- Places 20 magnets on a steel ring in an alternator and keeps them from sliding round under braking.
- Magnets: wedges 8 mm thick, radius 75 to 143 mm, 18.8 mm wide inside and 40.3 mm outside, 2 mm corners, every 18°. They stand on the steel ring, about 4.9 mm apart, with poles alternating.
- The steel ring is 6 mm thick, with a bore of radius 55.15 mm and an outside radius of 148 mm. The boss that centres it is only 2.5 mm high.
- Ten M5 button-head screws at radius 65 mm, each on a line between two magnets, clamp both parts. Head and washer add 4.35 mm and must stay below the magnets' faces.
- Braking: 330 N·m shared by 40 magnets, about 76 N each.
- Assemblers must see which places take north upward.
- 1,200 a year.

Steel between the magnets would short neighbouring poles, so the locator is aluminium sheet. Braking asks only 76 N at each magnet, which webs about 4.1 mm wide carry easily.

Screw heads set the thickness. On a 3 mm sheet, head and washer reach 7.35 mm, 0.65 mm below the magnets' faces.

The centring boss is too low to reach this part, so the screws must centre it. Its holes are a close 5.3 mm for that reason.

Laser cutting makes the whole outline in one go. Each window is 0.4 mm larger than its magnet all round, for plating, tolerance and adhesive. About 3.5 mm of metal remains outside the windows' corners.

Every second window has a short engraved line on the side facing the assembler. A magnet goes in there with north up, and the others go in reversed.

CAD program (CadQuery, mm):

```python
"""Magnet locator. Its close screw holes centre it; the marked face looks toward the stator."""

from math import radians, tan
import cadquery as cq

BOSS_R = 55
M5_CLOSE = 5.3
POLES = 20
MAGNET_IN = 75
MAGNET_OUT = 143
MAGNET_GAP = 5
MAGNET_CORNER = 2
IRON_R = 148
LOCATOR_T = 3
WINDOW_PLAY = 0.4
IRON_PLAY = 0.15
IRON_SCREWS = POLES // 2
IRON_SCREW_R = 65
MARK_R, MARK_L, MARK_W = 68, 6, 0.3  # engraved at each window that takes its magnet north up
POLE_PITCH = 360 / POLES
WINDOWS = [POLE_PITCH * (i + 0.5) for i in range(POLES)]


def magnet_outline(play=0):
    def side(x):
        return x * tan(radians(180 / POLES)) - MAGNET_GAP / 2

    return (
        cq.Workplane("XY")
        .polyline([(MAGNET_IN, -side(MAGNET_IN)), (MAGNET_OUT, -side(MAGNET_OUT)),
                   (MAGNET_OUT, side(MAGNET_OUT)), (MAGNET_IN, side(MAGNET_IN))])
        .close()
        .offset2D(-MAGNET_CORNER)
        .offset2D(MAGNET_CORNER + play)  # rounds the corners
    )


def plate(outside, bore, hole_d):
    """The outline of a flat ring with its screw holes."""
    return (
        cq.Workplane("XY")
        .circle(outside)
        .circle(bore)
        .polarArray(IRON_SCREW_R, POLE_PITCH, 360, IRON_SCREWS)
        .circle(hole_d / 2)
    )


body = plate(IRON_R, BOSS_R + IRON_PLAY, M5_CLOSE).extrude(LOCATOR_T)

window = magnet_outline(WINDOW_PLAY).extrude(LOCATOR_T)
for angle in WINDOWS:
    body = body.cut(window.rotate((0, 0, 0), (0, 0, 1), angle))

mark = (
    cq.Workplane("XY")
    .box(MARK_L, MARK_W, MARK_W, centered=(True, True, False))
    .translate((MARK_R, 0, LOCATOR_T - MARK_W))
)
for angle in WINDOWS[::2]:
    body = body.cut(mark.rotate((0, 0, 0), (0, 0, 1), angle))

result = body
```
